- Job: insulate the coils in one stator slot of a servo motor from the steel round them.
- Slot, measured from the motor's axis along the slot's middle line: it opens evenly from 11.2 mm wide at 53.7 mm to 22.6 mm wide at its floor, at 75 mm. At the narrow end, steel tooth tips close it.
- The steel is 150 mm long, with sharp punched edges at both ends.
- The conductors lie 0.8 mm from the slot's sides, and start 54.6 mm from the axis. They are pushed in from the floor's side before the floor is closed.
- A T-shaped separator follows them in from the same side. Its head, 0.8 mm thick, insulates the floor, and its web parts the slot's two coils.
- Up to 480 V between conductor and steel. The winding may reach 130 °C and is varnished in place.
- 72,000 a year.

Three sides of the slot need cover: both flanks and the tooth tips. The fourth must stay open, because the coils come in there; the separator's head covers it afterwards. That makes a channel of constant section, so it is folded from flat strip and cut to length.

The wall is 0.5 mm thick. This leaves 0.3 mm beside the conductors and 0.4 mm under the first one, enough to push a coil in without scraping. The channel's edges stop at 74.9 mm, 0.1 mm short of the floor, so they don't hold the closing steel off.

It is 154 mm long. The 2 mm past each end keeps the wire off the punched edges of the stack. The two corners at the tips have a radius of 1 mm outside and 0.5 mm inside, which keeps the wall even round the bend.

The material is PET faced with aramid paper, good for 155 °C, since plain polyester would have little in hand at 130 °C.

The part in build123d (millimetres):

```python
"""Slot liner. A channel that lines both teeth and their tips, with a cuff past each end of the stack."""

import math
from build123d import *

STACK_L = 150
TEETH, TOOTH_W, SLOT_FLOOR = 12, 17, 75
TIP_TO = 53.7
LINER_T, LINER_R, LINER_CUFF, SLOT_PLAY = 0.5, 1, 2, 0.1


def polar(radius, angle):
    return radius * math.cos(math.radians(angle)), radius * math.sin(math.radians(angle))


def flank(along, inset=0):
    """Half the width of a slot at that distance from the axis; its flanks are those of parallel teeth."""
    c, s = polar(1, 180 / TEETH)
    return (along * s - TOOTH_W / 2 - inset) / c


def mirrored(side):
    """An outline that is symmetric about X, from its half above."""
    return [(x, -y) for x, y in side] + side[::-1]


edge = SLOT_FLOOR - SLOT_PLAY
with BuildPart() as liner:
    with BuildSketch() as section:
        Polygon(*mirrored([(TIP_TO, flank(TIP_TO)), (edge, flank(edge)), (edge, flank(edge, LINER_T)), (TIP_TO + LINER_T, flank(TIP_TO + LINER_T, LINER_T))]), align=None)
        fillet(section.vertices().group_by(Axis.X)[1], LINER_R - LINER_T)
        fillet(section.vertices().group_by(Axis.X)[0], LINER_R)
    extrude(amount=STACK_L / 2 + LINER_CUFF, both=True)

result = liner.part
```
